On the wrist of a palletizing robot, the gripper's air hose and two electrical leads plug into three bulkhead connectors. They need a holder, 400 a year.

It stands on a level face of the wrist housing. Datum is the midpoint between two M6 threads in that face, 22 mm apart on a line square to the connectors' axes. A wall of the housing rises 32 mm to one side of the datum, beyond one of the threads.

All three connectors lie level and face the same way. Each has an M16 neck and a 19 mm hexagon in front, and is held by a nut 24 mm across flats behind. Spanners must reach them. The hoses and cables inside the robot arrive from behind.

Gripper leads get snagged: allow a 100 N pull along any connector's axis. Expect dust, splashes and knocks.

Three connectors facing one way over a level seat call for an upright panel with a foot. One strip of 3 mm S235, laser-cut and bent once, gives both. Paint keeps off rust.

The wall allows 32 mm to one side. A width of 44 mm takes up 22 of that, covers the nuts, which are 28 mm over their corners, and leaves a 10 mm gap. Stacking the connectors upward avoids the wall altogether. They sit 28, 64 and 100 mm high; the 36 mm pitch leaves 8 mm between nuts. The panel is 118 mm high, and its holes are 16.5 mm.

A 100 N pull on the top connector bends the panel most at the lowest hole, where 27.5 mm of width remains: 100 x 72/(27.5 x 3²/6) = 175 MPa. The foot bends more, where its two screw holes leave 30.8 mm: 100 x 98.5/(30.8 x 3²/6) = 213 MPa, against a yield of 235.

The foot is 44 mm long, with two 6.6 mm holes 34 mm from the panel's back. Free corners are rounded to 4 mm, so that they don't cut hoses.

CAD program (CadQuery, mm):

```python
"""Outlet bracket. The origin is level with the foot's underside, in line with the panel's back: 34 mm behind the datum. x points the way the connectors face, z up."""

import cadquery as cq

CLEAR = {4: 4.5, 5: 5.5, 6: 6.6, 8: 9, 10: 11, 12: 13.5, 16: 17.5, 20: 22}
FITTING_HOLE = 16.5
SHEET, BEND_R = 3, 3
OUTLET_WIDE = 44
OUTLET_FOOT = 44
OUTLET_HIGH = 118
OUTLET_CORNER = 4
OUTLET_SCREWS, AIR_OUTLET, USER_OUTLETS = [(34, -11), (34, 11)], (0, 28), [(0, 64), (0, 100)]


def angle_section(leg_a, leg_b):
    """A bent sheet seen on edge: its outer corner at the origin, its legs along the two axes."""
    bend = SHEET + BEND_R
    return (
        cq.Workplane("XZ")
        .moveTo(bend, 0)
        .lineTo(leg_a, 0)
        .lineTo(leg_a, SHEET)
        .lineTo(bend, SHEET)
        .tangentArcPoint((SHEET, bend), relative=False)
        .lineTo(SHEET, leg_b)
        .lineTo(0, leg_b)
        .lineTo(0, bend)
        .tangentArcPoint((bend, 0), relative=False)
        .close()
    )


def make_outlet_bracket():
    return (
        angle_section(OUTLET_FOOT, OUTLET_HIGH)
        .extrude(OUTLET_WIDE / 2, both=True)
        .edges("(|X and >Z) or (|Z and >X)")
        .fillet(OUTLET_CORNER)
        .copyWorkplane(cq.Workplane("YZ", origin=(SHEET, 0, 0)))
        .pushPoints([AIR_OUTLET, *USER_OUTLETS])
        .hole(FITTING_HOLE, SHEET)
        .copyWorkplane(cq.Workplane("XY", origin=(0, 0, SHEET)))
        .pushPoints(OUTLET_SCREWS)
        .hole(CLEAR[6], SHEET)
    )


result = make_outlet_bracket()
```
